All the control gear of a test machine, about 4 kg, needs one mounting surface that can be wired on the bench and then screwed into the cabinet. Ten a year, dry air.

Positions are in mm from the middle, x right and y up. Two horizontal frame rails take M6 slot nuts anywhere along y ±192.5. The space is 540 wide and 505 high.

- Three mounting rails, centred at (−125, 105), (125, 105) and (−125, −67), each with M4 screws 100 either side.
- Two wiring ducts at y 15 and −150, with M4 screws at x −210, 10 and 210.
- Two circuit boards at (70, −67) and (190, −67), on M3 spacers at ±47, ±40.
- An M4 earth screw at (−230, 165).

Nobody can reach behind it once it is in.

With no access behind, every rail, duct and spacer must screw into the plate itself. That sets the thickness: 4 mm of steel gives an M4 thread more than five turns, while 2 mm would give fewer than three. S235 takes these threads, and it also lets the plate serve as an earthed surface.

The outline is 520 × 425 mm. It holds the 500 mm ducts, leaves 10 mm at each side of the space, and puts 20 mm of metal beyond the frame screws. Four 6.6 mm holes at x ±200 meet the slots in the frame rails.

The laser cuts the outline, with 5 mm corner radii. The threaded holes are then drilled and tapped: thirteen M4 for rails, ducts and earth, and eight M3 for the board spacers. Zinc plating protects the plate, with the threads masked. It stays flat, because the frame rails support it along top and bottom and 4 kg of gear needs no folded edge.

CAD program (FreeCAD, mm):

```python
"""Backplate."""

import FreeCAD as App
import Part
from FreeCAD import Vector


def grid(xs, ys):
    return [(x, y) for x in xs for y in ys]


def both(size):
    return (-size, size)


CLEAR = {3: 3.4, 4: 4.5, 5: 5.5, 6: 6.6, 8: 9, 10: 11}  # ISO 273 medium
TABLE_T = 15
TABLE_Z = 720
BLOCK = (90, 115, 76)
CASTER_H = 112
CASTER_PLATE_T = 12
FRAME_LOW, FRAME_HIGH = BLOCK[2] + CASTER_H + CASTER_PLATE_T, TABLE_Z - TABLE_T
CELL = 40  # 40-series profile, slot 8
RAIL_H = 2 * CELL
RAIL_Z = (FRAME_LOW + RAIL_H / 2, FRAME_HIGH - RAIL_H / 2)
SLOT_Z = (RAIL_Z[0] + CELL / 2, RAIL_Z[1] - CELL / 2)  # the slots next to the opening
MID_Z = sum(RAIL_Z) / 2
BACKPLATE, BACKPLATE_T, BACKPLATE_SCREWS = (520, 425), 4, grid(both(200), both(SLOT_Z[1] - MID_Z))
DIN_HOLES = grid(both(100), [0])
UPPER_ROW = 105
LOWER_ROW = -67
DIN_RAILS = [(-125, UPPER_ROW), (125, UPPER_ROW), (-125, LOWER_ROW)]
DUCT_ROWS = (15, -150)
DUCT_HOLES = grid((-210, 10, 210), [0])
BOARD_HOLES = grid(both(47), both(40))
BOARDS = [(70, LOWER_ROW), (190, LOWER_ROW)]
EARTH_STUD = (-230, 165)


def shifted(points, by):
    return [(x + by[0], y + by[1]) for x, y in points]


def drill(shape, points, d, depth):
    return shape.cut([Part.makeCylinder(d / 2, depth, Vector(x, y, -depth)) for x, y in points])


DIN_SCREWS = [point for rail in DIN_RAILS for point in shifted(DIN_HOLES, rail)]
DUCT_SCREWS = [point for y in DUCT_ROWS for point in shifted(DUCT_HOLES, (0, y))]
STANDOFFS = [point for board in BOARDS for point in shifted(BOARD_HOLES, board)]


def make_backplate():
    width, height = BACKPLATE
    plate = Part.makeBox(width, height, BACKPLATE_T, Vector(-width / 2, -height / 2, -BACKPLATE_T))
    corners = [e for e in plate.Edges if abs(e.Length - BACKPLATE_T) < 1e-6]
    plate = plate.makeFillet(5, corners)
    plate = drill(plate, BACKPLATE_SCREWS, CLEAR[6], BACKPLATE_T)
    plate = drill(plate, [*DIN_SCREWS, *DUCT_SCREWS, EARTH_STUD], 4, BACKPLATE_T)
    plate = drill(plate, STANDOFFS, 3, BACKPLATE_T)
    return plate


result = make_backplate()
Part.show(result)
```
